- A wear layer on the outside of a leather calf cuff, where staff grip it and bed rails rub it.
- Cuff, from the middle of its top: 94 mm wide, a 3 mm flat to each side, then an arc of 61 mm outside radius.
- Zone to protect: 45 mm wide, from the top to 60 degrees down the near side.
- Both long edges of the cuff carry a raised binding, 6 mm wide.
- The cuff must still bend freely when it is opened.
- Wiped with disinfectant; 300 a year.

A thin second skin takes the rubbing and leaves the cuff to do the holding. Leather 1 mm thick is enough for that and bends easily with the cuff.

The patch is a band 54 mm wide with a half-round lower end, which has no corners to lift when it is wiped. A round end narrows, so it has to run past the zone. It ends 72 degrees down, and at 60 degrees it is still 46 mm wide. At the top it starts 3 mm beyond the middle and covers the whole flat.

That leaves 14 mm to the binding on each side for the stitching. The flat piece is about 83 mm long. It is cut from sheet and shaped over a form before it is sewn on.

The part in FreeCAD (millimetres):

```python
"""Calf patch."""

from math import cos, degrees, radians, sin

import FreeCAD as App
import Part
from FreeCAD import Vector

LEATHER = 2
PAD_T = 4
CALF_CRADLE = dict(half=68)
CUFF_CROWN = 3
PATCH_W, PATCH_WRAP, PATCH_T = 54, 72, 1  # stitched on the cuff; degrees down its near side


def polar(r, angle):
    return r * cos(radians(angle)), r * sin(radians(angle))


def cuff_radius(cradle):
    return cradle["half"] - PAD_T - LEATHER - CUFF_CROWN


cradle = CALF_CRADLE

r = cuff_radius(cradle) + LEATHER
wrap_length = radians(PATCH_WRAP) * (r + PATCH_T / 2)
tip = [Vector(*polar(PATCH_W / 2, a), 0) + Vector(wrap_length - PATCH_W / 2, 0, 0) for a in range(-90, 91, 10)]


def laid(spot, z):
    up, along = polar(r + z, degrees(spot.x / (r + PATCH_T / 2)))
    return Vector(CUFF_CROWN + along, spot.y, up - r)


# The band's side profile, bent a little further than the patch reaches
band_w = PATCH_W - 0.1
start, middle, stop = [
    Vector(radians(a) * (r + PATCH_T / 2), -band_w / 2, 0) for a in (0, PATCH_WRAP / 2 + 1, PATCH_WRAP + 2)
]
back_low = Vector(-CUFF_CROWN, -band_w / 2, 0)
back_high = Vector(-CUFF_CROWN, -band_w / 2, PATCH_T)
profile = Part.Wire([
    Part.LineSegment(back_low, laid(start, 0)).toShape(),
    Part.Arc(laid(start, 0), laid(middle, 0), laid(stop, 0)).toShape(),
    Part.LineSegment(laid(stop, 0), laid(stop, PATCH_T)).toShape(),
    Part.Arc(laid(stop, PATCH_T), laid(middle, PATCH_T), laid(start, PATCH_T)).toShape(),
    Part.LineSegment(laid(start, PATCH_T), back_high).toShape(),
    Part.LineSegment(back_high, back_low).toShape(),
])
band = Part.Face(profile).extrude(Vector(0, band_w, 0))

# Split the band along the round tip and keep the piece on the crown
curves = []
for z in (-1, PATCH_T + 1):
    curve = Part.BSplineCurve()
    curve.interpolate([laid(spot, z) for spot in tip])
    curves.append(curve.toShape())
pieces, _ = band.generalFuse([Part.makeRuledSurface(*curves)])

result = min(pieces.Solids, key=lambda s: s.BoundBox.XMin)
Part.show(result)
```
